This part alone joins a robot's driven hub to its rim, and it also clamps the tyre's outer bead. Hub and rim end in one plane: the hub's flat face is 102 mm across, with six M6 and three M4 threads on an 82 mm circle, the M4 ones at 0°, 120° and 240° and the M6 ones every 60° from 30°; the rim's face runs from 119 to 148 mm diameter, with six M4 threads on a 132 mm circle from 0°, and the bead lies round it from 148 mm outward. The load is 1.1 kN upward at the tyre's middle, 68 mm inboard of that plane, with 320 N sideways at the tread, 117 mm from the axis, and 40 N m of torque; 240 a year face stones, mud and rain.

Since hub and rim end flush, a flat disc can bridge them. I laser-cut it from 3 mm stainless 304 and polish it, so a scratch from a stone does not start rust.

Bending sets the thickness. The two loads add to 1,100 × 0.068 + 320 × 0.117 = 112 N m. Spread round the hub's edge at 51 mm radius, that peaks at 14 N/mm; over the 15 mm out to the rim screws it gives about 140 MPa in 3 mm sheet. Two millimetres would give over 300 MPa, beyond the yield of this steel.

The disc is 160 mm across and so covers 6 mm of the bead. The holes are plain clearance holes, 6.6 mm for M6 and 4.5 mm for M4. Torque puts only 40/0.041/6 = 163 N on each M6 bolt, which friction under the heads can carry.

CAD program (CadQuery, mm):

```python
"""Wheel disc."""

import math
import cadquery as cq


def sin(angle):
    return math.sin(math.radians(angle))


def cos(angle):
    return math.cos(math.radians(angle))


def polar(r, angle):
    return r * cos(angle), r * sin(angle)


def circle_of(r, count, start=0):
    return [polar(r, start + 360 * k / count) for k in range(count)]


CLEAR = {3: 3.4, 4: 4.5, 5: 5.5, 6: 6.6, 8: 9}
DISC_D, DISC_T = 160, 3
RIM_SCREW_R = 66
HUB_BOLT_R = 41
HUB_BOLTS, DISC_SCREWS, RIM_SCREWS = circle_of(HUB_BOLT_R, 6, 30), circle_of(HUB_BOLT_R, 3), circle_of(RIM_SCREW_R, 6)

disc = (
    cq.Workplane("XY")
    .circle(DISC_D / 2)
    .pushPoints(HUB_BOLTS)
    .circle(CLEAR[6] / 2)
    .pushPoints([*DISC_SCREWS, *RIM_SCREWS])
    .circle(CLEAR[4] / 2)
    .extrude(DISC_T)
)

result = disc
```
